A push trolley for 1 t hangs from an I-beam's lower flange between two upright plates, and this is one of them; 4,000 are needed a year. From the middle of the axle line on the plate's inner face, two axle spigots of 17.94 mm sit at ±53 mm, a boss with a 40 mm spigot and a 50 mm outer shoulder is welded in 103.5 mm below, and two lugs are welded on below the axles, 48 to 80.5 mm down. The 92 mm wheels start 3 mm inboard, the beam's running surface lies 32.5 mm below the axles and its edge 13 to 19 mm inboard. The plate must meet the beam's end stops before the wheels do, within 130 mm of the middle, and land on the flange if an axle breaks, while staying within 35 mm inboard to clear the web. It carries 4,905 N up to 26 mm inboard plus 687 N outward, and a quarter more at proof, indoors in dust and damp.

The load sits off the plate's plane, so bending sets the thickness. At the boss's edge the moment is 4,905 x 30 + 687 x 46 = 179 N·m, or 103 MPa over a 162 x 8 mm section. The boss concentrates it to an estimated 190 MPa, which S355 carries at proof too.

One laser-cut blank does three jobs. Its ends are bent inward as arms, with a 10 mm inside radius that suits a cold-forming grade. They end 113.5 mm from the middle, 14.5 mm beyond the wheels, so they take the end stop. They reach 31 mm inboard and pass 8.5 mm above the running surface, so they drop onto the flange if an axle fails.

A 12 mm radius eases the corner between arm and body and ends 2.5 mm before the bend. The plate narrows past the boss, where little load runs. The boss hole is 40.6 mm. The 18 mm axle holes are reamed and chamfered on the inner face, where the axles enter. Powder coat follows welding.

CAD program (OpenSCAD, mm):

```openscad
// Side plate, drawn upside down: +y runs down from the axles toward the boss.
//
// The inner face lies on z = 0, and the anti-drop arms bend inboard from it, toward +z.

$fn = 96;

PLATE_T = 8;
PLATE_W = 162;
TOP_W = 54;
SHOULDER_H = 93.5;
TOP_H = 137;
CORNER_R = 10;
NECK_R = 12;
LENGTH = 227;  // over the bent arms
ARM_LOW = -18.5;
ARM_HIGH = 24;
ARM_REACH = 31;
ARM_TIP_R = 4;
BEND_R = 10;
WHEELBASE = 106;
BAR_H = 103.5;
BOSS_SPIGOT_D = 40;
BOSS_HOLE_D = BOSS_SPIGOT_D + 0.6;
CHAMFER = 0.5;
AXLE_HOLE_D = 18;
AXLES = [for (side = [-1, 1]) [side * WHEELBASE / 2, 0]];
BEND_FROM = LENGTH / 2 - PLATE_T - BEND_R;
EPS = 0.01;

// The flat part of the plate, with its arms running out to arm_end.
module flat_plate(arm_end) {
    translate([0, 0, -PLATE_T])
        linear_extrude(PLATE_T)
            difference() {
                // neck fillets
                offset(r = -NECK_R) offset(delta = NECK_R) {
                    offset(r = CORNER_R) offset(delta = -CORNER_R)
                        polygon([
                            [PLATE_W / 2, ARM_LOW], [PLATE_W / 2, SHOULDER_H], [TOP_W / 2, TOP_H],
                            [-TOP_W / 2, TOP_H], [-PLATE_W / 2, SHOULDER_H], [-PLATE_W / 2, ARM_LOW]
                        ]);
                    translate([-arm_end, ARM_LOW])
                        square([2 * arm_end, ARM_HIGH - ARM_LOW]);
                }
                translate([0, BAR_H]) circle(d = BOSS_HOLE_D);
            }
}

// The points round the bend at the given radius, from the plate to the upright arm.
function bend(radius) = [
    for (i = [0 : $fn / 4])
        let (a = -90 + i * 360 / $fn)
        [BEND_FROM + radius * cos(a), BEND_R + radius * sin(a)]
];

function reversed(points) = [for (i = [len(points) - 1 : -1 : 0]) points[i]];

inside = BEND_FROM + BEND_R;

module arm() {
    intersection() {
        // bent strip, seen along y
        translate([0, ARM_HIGH + EPS, 0])
            rotate([90, 0, 0])
                linear_extrude(ARM_HIGH - ARM_LOW + 2 * EPS)
                    polygon(concat(
                        [[BEND_FROM - EPS, -PLATE_T]],
                        bend(BEND_R + PLATE_T),
                        [[LENGTH / 2, ARM_REACH + EPS], [inside, ARM_REACH + EPS]],
                        reversed(bend(BEND_R)),
                        [[BEND_FROM - EPS, 0]]
                    ));
        // width of the arm with its rounded tip, seen along x
        rotate([90, 0, 90])
            linear_extrude(LENGTH)
                hull() {
                    for (y = [ARM_LOW + ARM_TIP_R, ARM_HIGH - ARM_TIP_R])
                        translate([y, ARM_REACH - ARM_TIP_R]) circle(ARM_TIP_R);
                    translate([ARM_LOW, -PLATE_T - EPS])
                        square([ARM_HIGH - ARM_LOW, PLATE_T]);
                }
    }
}

module axle_hole() {
    translate([0, 0, -PLATE_T - EPS])
        cylinder(h = PLATE_T + 2 * EPS, d = AXLE_HOLE_D);
    translate([0, 0, -CHAMFER])
        cylinder(h = CHAMFER + EPS, d1 = AXLE_HOLE_D, d2 = AXLE_HOLE_D + 2 * (CHAMFER + EPS));
}

module plate() {
    difference() {
        union() {
            flat_plate(BEND_FROM);
            arm();
            mirror([1, 0, 0]) arm();
        }
        for (p = AXLES) translate(p) axle_hole();
    }
}

plate();
```
